This arm carries a water hose clear of a cleaning robot's brushes and reaches out from a vertical 48 mm aluminium hub; all distances are from the hub's axis. The hose pulls at 1,240 mm, 6 mm below the arm's centreline, with up to 500 N at 23 degrees below level when it snags. Its fitting sits in a 35 mm square block that lies inside the arm from 1,055 to 1,095 mm, with M4 threads in its underside at 1,061 and 1,089 mm, 12.5 mm each side of the middle. A 12 mm water tube runs inward from the block, and the water leaves upward at 373 mm through a G1/4 stem. It works outdoors, and 300 are needed a year.

The arm has to be a beam and a cover for the water tube at once, so a stock square tube suits it. I take 40 x 40 x 2 mm in 6061-T6: its 36 mm inside holds the 35 mm block with 1 mm to spare, and it welds to the hub.

The downward part of the snag is 195 N, 1,216 mm from the hub's face. Less the 3 N m by which the outward part, pulling below the centreline, relieves it, that is about 235 N m there. The section modulus is about 3,540 mm³, which gives 66 MPa, and the outward pull adds 1.5. The weld softens the tube, but that level is still acceptable; the corners of the weld may yield locally.

The tube is sawn to end at 1,100 mm, 5 mm beyond the block. The inner end is coped to a radius of 24.1 mm, so it wraps the hub with a 0.1 mm gap for welding. A jig places one 13.5 mm hole in the top for the stem and four 4.5 mm holes underneath for the block's screws.

The part in FreeCAD (millimetres):

```python
"""Boom. Along -x from the hub's axis."""

import FreeCAD as App
import Part
from FreeCAD import Vector

CLEAR = {4: 4.5, 5: 5.5, 6: 6.6, 8: 9.0}
SPINDLE_D = 48
BOOM_W = 40
BOOM_WALL = 2
BOOM_R = 3
BOOM_L = 1100
BOOM_ROOT = 14
PLUG_AT = 1095
PLUG_SCREW_Y = 12.5
PLUG_SCREWS_AT = (6, 34)
RISER_X = 373
COPE_R = SPINDLE_D / 2 + 0.1
RISER_HOLE = 13.5
PLUG_SCREWS = [(at - PLUG_AT, s * PLUG_SCREW_Y) for at in PLUG_SCREWS_AT for s in (-1, 1)]


def rounded_bar(width, radius):
    bar = Part.makeBox(BOOM_L - BOOM_ROOT, width, width, Vector(-BOOM_L, -width / 2, -width / 2))
    return bar.makeFillet(radius, [e for e in bar.Edges if e.BoundBox.XLength > 1])


boom = rounded_bar(BOOM_W, BOOM_R).cut(rounded_bar(BOOM_W - 2 * BOOM_WALL, BOOM_R - BOOM_WALL))
boom = boom.cut(Part.makeCylinder(COPE_R, 2 * BOOM_W, Vector(0, 0, -BOOM_W)))  # coped to the hub
boom = boom.cut(Part.makeCylinder(RISER_HOLE / 2, BOOM_WALL, Vector(-RISER_X, 0, BOOM_W / 2 - BOOM_WALL)))
for x, y in PLUG_SCREWS:
    boom = boom.cut(Part.makeCylinder(CLEAR[4] / 2, BOOM_WALL, Vector(x, y, -BOOM_W / 2)))

result = boom
Part.show(result)
```
